Design the crank that raises the outlet arm of a plate dispenser. A stepper turns it, and a ball bearing on it carries the arm. Distances run from the motor's mounting face, along the shaft.

- Shaft: 5 mm diameter, 24 long, with a 0.5 mm deep flat from 9 mm to its end.
- Bearing 3 x 10 x 4: centre 14 mm off the axis, near face at 37 mm, on a 5 mm long spacer, with an M3 x 16 screw. It carries 1.1 N.
- Brake spring, 16 mm outside: starts at 3.5 mm and must be held 9.5 mm long, where it pushes 8.7 N.
- A 6 x 3 mm disc magnet must pass a Hall sensor 15 mm from the axis when the bearing is at the top. The sensor's studs reach 8 mm.
- A cover wall, its outer face at 30 mm, has an opening of 19 mm radius round the shaft.
- Dry indoor air; 400 a year.

Everything sits round one axis, so the crank is a turned disc, 36 mm in diameter, and not an arm. It leaves 1 mm to the cover's opening. Aluminium 6061 is light and does not disturb the magnet's field.

The near face stands at 9 mm, 1 mm clear of the sensor's studs. The far face is at 32 mm, where the bearing's spacer starts, just outside the cover. That makes the body 23 mm long.

A recess 16.5 mm wide and 4 mm deep puts the spring's seat at 13 mm, which gives its 9.5 mm length. The 5 mm bore then grips 11 mm of shaft. An M4 set screw at 18 mm lands on the flat, at 90° to the bearing's thread.

The magnet's pocket lies on the bearing's side at 13 mm radius. At the sensor's own 15 mm it would break through the rim. Bore and recess are cut in line on the lathe; the off-axis holes follow in a jig.

The part in FreeCAD (millimetres):

```python
"""Crank. z runs along the shaft from the near face, 9 mm from the motor's mounting face."""

import FreeCAD as App
import Part
from FreeCAD import Vector

THROW = 14
CRANK_D = 36
CRANK_L = 23
SHAFT_D, CRANK_SET, CRANK_MAGNET, MAGNET_D, MAGNET_H = 5, 9, 13, 6, 3
BRAKE_SEAT = (16.5, 4)
Y, Z = Vector(0, 1, 0), Vector(0, 0, 1)


def hole(d, depth, place, way=Z):
    """A cutter that starts at place and runs along way."""
    return Part.makeCylinder(d / 2, depth, place, way)


crank = Part.makeCylinder(CRANK_D / 2, CRANK_L)
top = [e for e in crank.Edges if abs(e.CenterOfMass.z - CRANK_L) < 1e-6]
crank = crank.makeChamfer(0.5, top)

crank = crank.cut([
    hole(SHAFT_D, CRANK_L + 2, Vector(0, 0, -1)),
    hole(*BRAKE_SEAT, Vector(0, 0, 0)),
    hole(4, CRANK_D / 2 + 1, Vector(0, 0, CRANK_SET), Y),
    hole(3, 9 + 1, Vector(THROW, 0, CRANK_L - 9)),
    hole(MAGNET_D + 0.1, MAGNET_H, Vector(CRANK_MAGNET, 0, 0)),
])

result = crank.removeSplitter()
Part.show(result)
```
